In a drone's battery pack, this part separates the cells from their protection board and holds the board. Datum: the open end of the pack's shell, on the pack's centre.

- Shell: 77.4 x 43.6 mm outside. Inside it is 74.2 mm wide and reaches from 19.4 mm below centre to 20.2 mm above. The cells end 3 mm inside the opening.
- Board: 70 x 36 mm, inner face 4.5 mm outside the datum, screw holes 29.5 mm to each side and 11.5 mm up.
- A push button on the board, 18 mm to one side at mid-height, is pressed with about 10 N.
- Leads run out to the board beyond 27.5 mm on both sides, between 16 mm below centre and 7.5 mm above.
- An outer cover, with a 2.5 mm long lip that fits the same opening as the shell's, closes the pack.
- The board must be soldered and tested before the cover goes on.
- 300 a year.

Soldering before closing means that the board has to sit on an open tray, reachable from outside. A shallow PA12 tray does this, and powder printing forms its notches and bosses without a mould.

- **Joint to the shell.** A 2.5 mm lip enters the shell with 0.15 mm of play all round. It ends 0.5 mm short of the cells.
- **Floor.** 2 mm thick, it shuts the cells in and bears the push on the button. Notches at both sides let the leads through to the board.
- **Board.** Two 6.5 mm bosses take thread-forming screws from outside. They end 4.5 mm beyond the datum, so the board stands clear of the tray's rim.
- **Button.** A third boss, 4 mm across, stands straight under it. At 10 N it carries 0.8 MPa, but it stands on the floor, and the board gives with that. With its edges held, a 1.2 mm floor of PA12 (1700 MPa, plate stiffness 291 N mm) that spans 36.6 mm sinks by 0.0072 x 10 x 36.6² / 291 = 0.33 mm, and by more beside the notch. That leaves less than 0.2 mm to the cells, too little for a printed part. So the floor is 2 mm thick, with the added 0.8 mm on the board's side, and the same sum gives 0.07 mm. The notch begins 9.5 mm from the boss's middle. Even a separate strip of floor 19 mm wide, held only at its two ends, sinks by just 10 x 36.6³ / (192 x 1700 x 12.7) = 0.12 mm, which leaves nearly 0.4 mm to the cells.
- **Joint to the cover.** A recess 2.8 mm deep takes the cover's lip, so the outer faces meet flush.

The model, in build123d:

```python
"""Board carrier. A shallow tray between shell and face. The board is screwed to it from outside, and soldered before the face goes on."""

from build123d import *

TAPPING_PILOT = 2.3
PRINT_PLAY = 0.3
PACK_W = 77.4
PACK_H = 43.6
PACK_WALL = 1.6
PACK_FLOOR = 2.4
CARRIER_L, CARRIER_FLOOR, PACK_LIP, LEAD_NOTCH = 4, 2, 2.5, (27.5, (-16, 7.5))  # the board's carrier shuts the cells in; the leads pass beyond this y, at these heights
PACK_CARD = (70, 36)
PACK_CARD_X = 0.5
PACK_CARD_SCREWS = [(-29.5, 11.5), (29.5, 11.5)]
BUTTON_Y = 18
UP = (Align.CENTER, Align.CENTER, Align.MIN)
X = Vector(1, 0, 0)
Z = Vector(0, 0, 1)
CUT = Mode.SUBTRACT


def boss(d, length, at=(0, 0, 0), along=Z, mode=Mode.ADD):
    with Locations(Plane(at, z_dir=along)):
        Cylinder(d / 2, length, align=UP, mode=mode)


def bore(d, depth, at=(0, 0, 0), along=Z):
    boss(d, depth, at, along, CUT)


def slab(xs, ys, zs, mode=Mode.ADD):
    with Locations(tuple(sum(span) / 2 for span in (xs, ys, zs))):
        Box(*(abs(b - a) for a, b in (xs, ys, zs)), mode=mode)


PACK_INSIDE = ((PACK_WALL - PACK_W / 2, PACK_W / 2 - PACK_WALL), (PACK_FLOOR - PACK_H / 2, PACK_H / 2 - PACK_WALL))
CARD_ROOM = [size + 2 * PRINT_PLAY for size in PACK_CARD]


def pack_lip():
    slab((-PACK_LIP, 0), *((low + PRINT_PLAY / 2, high - PRINT_PLAY / 2) for low, high in PACK_INSIDE))


floor, top, (notch_y, notch_zs) = CARRIER_FLOOR - PACK_LIP, CARRIER_L + PACK_CARD_X, LEAD_NOTCH
with BuildPart() as carrier:
    with BuildSketch(Plane.YZ):
        RectangleRounded(PACK_W, PACK_H, 2)
    extrude(amount=CARRIER_L)
    pack_lip()
    slab((floor, CARRIER_L), *((-size / 2, size / 2) for size in CARD_ROOM), CUT)
    slab((CARRIER_L - PACK_LIP - PRINT_PLAY, CARRIER_L), *PACK_INSIDE, CUT)
    for side in (-1, 1):
        slab((-PACK_LIP, 0), (side * notch_y, side * PACK_W), notch_zs, CUT)
    for y, z in PACK_CARD_SCREWS:
        boss(6.5, top - floor, (floor, y, z), X)
        bore(TAPPING_PILOT, 5.6, (top, y, z), -X)
    boss(4, top - floor, (floor, BUTTON_Y, 0), X)  # bears the push on the button

result = carrier.part
```
